When a rover's suspension reaches the end of its swing, a steel arm on its shaft strikes this part. It must set the angle without adjustment.

Datum: the face of a 12 mm aluminium plate, at the axis of a 16 mm bore through it.

- The arm is 30 mm thick and passes 10 to 40 mm in front of the face. At the stop its side must rest 12 mm from the bore's axis; the direction differs between places.
- Load: 5.5 kN sideways, centred 25 mm from the face, now and then as a knock.
- The plate's back is free for fastening up to 13 mm from the bore's axis, with 15 mm of room.
- In front, 45 mm of room from the face.
- Closed, greased space.
- 8 a year, all alike.

A round post meets the arm equally well from any side, so it needs no clocking and one part serves every place. It is turned from 42CrMo4, which takes knocks from a steel arm, and blackened.

The post is 24 mm across, which puts its surface 12 mm from the axis, and 40 mm high, so the arm bears over its full thickness. Above the foot it bends under 5.5 kN × 20 mm = 110 N m, at 81 MPa.

The foot is 28 mm across and 5 mm thick, to spread the tipping load on the softer plate. A spigot just under 16 mm takes the side load in the bore. It is 11.5 mm long, 0.5 mm short of the plate, so an M8 from behind pulls the foot down hard. Its 13 mm head alone would sink into the bore and bear on the spigot, so it needs a hardened washer, 23 mm across and 4 mm thick; a common 2 mm one would dish under the preload. Washer and head take 12 of the 15 mm behind the plate. Tipping asks 5.5 × 25/13.5 = 10.2 kN of that screw, within the preload of an ordinary M8.

CAD program (CadQuery, mm):

```python
"""Stop post."""

import cadquery as cq

FIT = 0.04
EDGE = 0.5
PITCH = {3: 0.5, 4: 0.7, 5: 0.8, 6: 1, 8: 1.25}
CORE = {3: 2.5, 4: 3.3, 5: 4.2, 6: 5, 8: 6.8}
KEEL_INNER_Y, KEEL_INNER_T = 110, 12
GEAR_BACK = 60
ENCODER_L = 10
ARM_AT = GEAR_BACK + ENCODER_L
POST_D = 24
POST_L = KEEL_INNER_Y - ARM_AT
POST_FOOT_D = 28
POST_FOOT_T = 5
POST_SPIGOT_D = 16


def pilot_depth(size, depth):
    return depth + 2 * PITCH[size]


END_TAP = 22
POST_END = EDGE - KEEL_INNER_T

post = cq.Workplane("XY").circle(POST_D / 2).extrude(POST_L).faces(">Z").edges().chamfer(EDGE)
foot = cq.Workplane("XY").circle(POST_FOOT_D / 2).extrude(POST_FOOT_T).edges("%CIRCLE").chamfer(EDGE)
spigot = (
    cq.Workplane("XY")
    .circle((POST_SPIGOT_D - FIT / 2) / 2)
    .extrude(POST_END)
    .faces("<Z")
    .edges()
    .chamfer(EDGE)
)

result = (
    post.union(foot)
    .union(spigot)
    .faces("<Z")
    .workplane()
    .cboreHole(CORE[8], 8, END_TAP, pilot_depth(8, END_TAP))
)
```
